An aluminium valve base must be earthed through the circuit board that slides into its tunnel, without a wire or a screw. The board is 1.6 mm thick and has two 1.1 mm holes, 22 mm apart along the sliding direction, to which the contact is soldered. Directly over the rear hole, the last to enter, a milled land of bare metal lies 3.9 mm above the board; elsewhere the roof leaves at least 3.1 mm. The contact must press on the land with roughly 3 N, cut through any oxide film, and survive being dragged in under the roof. 30,000 a year.

A flat blade of phosphor bronze does this without any bend: it is blanked from 0.6 mm strip, tinned for soldering, and stands on edge on two legs. The legs are 2.6 mm long, so they pass through the board.

The tooth is drawn 4.6 mm high to a sharp corner, and the rounding of its tip takes off 0.07 mm. It thus stands 4.53 mm high when free, so the land 3.9 mm above the board presses it down 0.63 mm. A slit beneath it frees an arm 16 mm long, which tapers from 1.3 mm deep at the root to 0.6 at the end, so that the bending is spread along it. At about 3.2 N the root sees 3.2 × 16 / (0.6 × 1.3² / 6) = 300 MPa, which spring-hard bronze stands.

The tooth's leading flank is the gentler one, so it rides in under the roof and scores the metal bare. The rest of the blade is 2.7 mm high and stays clear.

The model, in build123d:

```python
"""Earth spring."""

from build123d import *

BEND_R = 2.5
LINK_Z = 46.5
BOARD_T = 1.6
EARTH_T = 0.6
EARTH_R = 0.15
EARTH_BAR = 0.7
EARTH_LEG = 2.6
EARTH_SPAN = 22
EARTH_Z = 51.2
EARTH_PRESS = 0.7
EARTH_TOOTH = EARTH_Z + EARTH_PRESS - LINK_Z - BOARD_T / 2
EARTH_ARM, EARTH_H = 16, 2.7
EARTH_BLADE = [(EARTH_SPAN + 1, 0), (EARTH_SPAN + 1, 1), (EARTH_ARM + 2, EARTH_H), (2.7, EARTH_H), (0, EARTH_TOOTH), (-1, EARTH_H), (-1, 2.1),
               (EARTH_ARM, 2 * EARTH_BAR, 0.3), (EARTH_ARM, EARTH_BAR, 0.3), (-1, EARTH_BAR), (-1, 0)]


def outline(corners, inset=0, radius=BEND_R):
    """A polygon with round corners, set in from its lines."""
    with BuildSketch() as sketch:
        with BuildLine():
            FilletPolyline([c[:2] for c in corners], radius=[(*c, radius)[2] for c in corners], close=True)
        make_face()
        if inset:
            offset(amount=-inset)
    return sketch.sketch


def earth_outline():
    """The blade with its two legs."""
    w = EARTH_BAR / 2
    return [(x + dx, y) for x in (0, EARTH_SPAN) for dx, y in ((-w, 0), (-w, -EARTH_LEG), (w, -EARTH_LEG), (w, 0))] + EARTH_BLADE


with BuildPart() as spring:
    extrude(outline(earth_outline(), radius=EARTH_R), EARTH_T / 2, both=True)

result = spring.part
```
